- This is one half of a ball-shaped float that holds a 2.4 GHz radio; it is the half with the lifting eye.
- Datum: the ball's centre, with the eye's axis upward.
- Other half: radius 169 outside. Its flange is 5 thick with its top at 7, reaches radius 192.5, and has 24 holes of 4.5 on a 362 circle. Washers and nuts hang under it down to -3.8, and the ends of the M4 x 20 screws down to -5.2; all need cover from knocks.
- Gasket: 2.5 thick, squeezed to 2.
- Eye: an M8 bolt on the axis, screwed into a 1.1 kg ballast inside, whose neck is 36 across.
- Connector: 12.7 thread, 13° from the axis, with a nut inside.
- Load: 300 N at the eye; 20 m of depth (0.2 MPa).
- Sun, salt, radio waves must pass; 20 a year.

Radio waves rule out metal, and sun rules out many plastics; ASA stands it. At 20 a year the shell is vacuum-formed over a simple dome, trimmed, and drilled in a jig.

The dome keeps the other half's radius of 169, with a 5 mm wall. A perfect ball would buckle at 1.21 x 2,200 x (5 / 169)² = 2.3 MPa. I count on a fifth of that, 0.47 MPa, against 0.2, and a pressure test must confirm it. This takes 5 mm after forming. A half ball has twice the area of its circle, so the sheet starts at about 10 mm, and is blown into a bubble first to even out the wall. Nowhere may the dome end under 3.3 mm, where that fifth falls to 0.2 MPa.

The flange's underside lies at 9, which leaves the gasket its 2 mm. Its rim turns down to -7, so it covers the other flange, the nuts and, with 1.8 mm to spare, the screws' ends; a rim down to -5 would leave these 0.2 mm out. It leans out by 5°, which lets it leave the mould.

The pole is flattened to 40 across, so that eye and ballast clamp on a plane. There 300 N shears 36π x 4.9 mm² with 0.5 MPa. The connector gets a 13 mm hole.

The model, in CadQuery:

```python
"""Eye shell."""

import math
import cadquery as cq

FLOAT_R = 169
FLOAT_WALL = 5
FLOAT_PCD = 362
FLOAT_SCREWS = 24
GASKET_GAP = 2
JOINT_Z, SKIRT_R, SKIRT_H, SKIRT_DRAFT = 8, 193.5, 16, 5  # the rim turns down over the other half's flange, the nuts and the screws' ends
POLE_FLAT = 20
PORT_TILT = 13
PORT_TURN = 25
POLE_Z, POLE_WALL = round(math.sqrt(FLOAT_R ** 2 - POLE_FLAT ** 2), 1), 4.9  # height of the pole's flat, and the wall there
CLEARANCE = {3: 3.4, 4: 4.5, 5: 5.5, 6: 6.6, 8: 9}

FLANGE_BEND, RIM_BEND = 4, 1.5
EYE_RIM = (GASKET_GAP / 2 + JOINT_Z, SKIRT_R, GASKET_GAP / 2 + JOINT_Z - SKIRT_H)
PORT_WAY = cq.Vector(0, 0, 1).transform(cq.Matrix()) if False else cq.Vector(
    math.sin(math.radians(PORT_TILT)) * math.cos(math.radians(PORT_TURN)),
    math.sin(math.radians(PORT_TILT)) * math.sin(math.radians(PORT_TURN)),
    math.cos(math.radians(PORT_TILT)),
)


def dome(wall, flange_z, rim_r, floor):
    """The room under the shell's inner (wall 0) or outer face, down to floor."""
    r, bend, z = FLOAT_R - FLOAT_WALL + wall, FLANGE_BEND + FLOAT_WALL - wall, flange_z + wall
    top = POLE_Z - (0 if wall else POLE_WALL)
    draft = math.radians(SKIRT_DRAFT)
    half_turn = math.tan(math.radians(45 - SKIRT_DRAFT / 2))
    corner = rim_r + wall * half_turn
    setback = (RIM_BEND + wall) * half_turn  # from the rim's sharp corner to the ends of its bend
    bend_x = math.sqrt((r + bend) ** 2 - (z + bend) ** 2)  # centre of the bend between dome and flange
    k = r / (r + bend)
    return (
        cq.Workplane("XZ")
        .moveTo(0, top)
        .lineTo(math.sqrt(r ** 2 - top ** 2), top)
        .threePointArc((r * math.sqrt(0.5), r * math.sqrt(0.5)), (bend_x * k, (z + bend) * k))
        .tangentArcPoint((bend_x, z), relative=False)
        .lineTo(corner - setback, z)
        .tangentArcPoint((corner + setback * math.sin(draft), z - setback * math.cos(draft)), relative=False)
        .lineTo(corner + (z - floor) * math.tan(draft), floor)
        .lineTo(0, floor)
        .close()
        .revolve(360, (0, 0, 0), (0, 1, 0))
    )


flange_z, rim_r, trim = EYE_RIM
shell = dome(FLOAT_WALL, flange_z, rim_r, trim).cut(dome(0, flange_z, rim_r, trim - 5))

# flange screws, pole and port
shell = (
    shell
    .copyWorkplane(cq.Workplane("XY", origin=(0, 0, flange_z + FLOAT_WALL)))
    .polarArray(FLOAT_PCD / 2, 0, 360, FLOAT_SCREWS)
    .hole(CLEARANCE[4], FLOAT_WALL + 1)
    .copyWorkplane(cq.Workplane("XY", origin=(0, 0, POLE_Z)))
    .hole(CLEARANCE[8], FLOAT_WALL + 1)
    .copyWorkplane(cq.Workplane(cq.Plane(PORT_WAY * FLOAT_R, normal=PORT_WAY)))
    .hole(13, FLOAT_WALL + 1)
)

result = shell
```
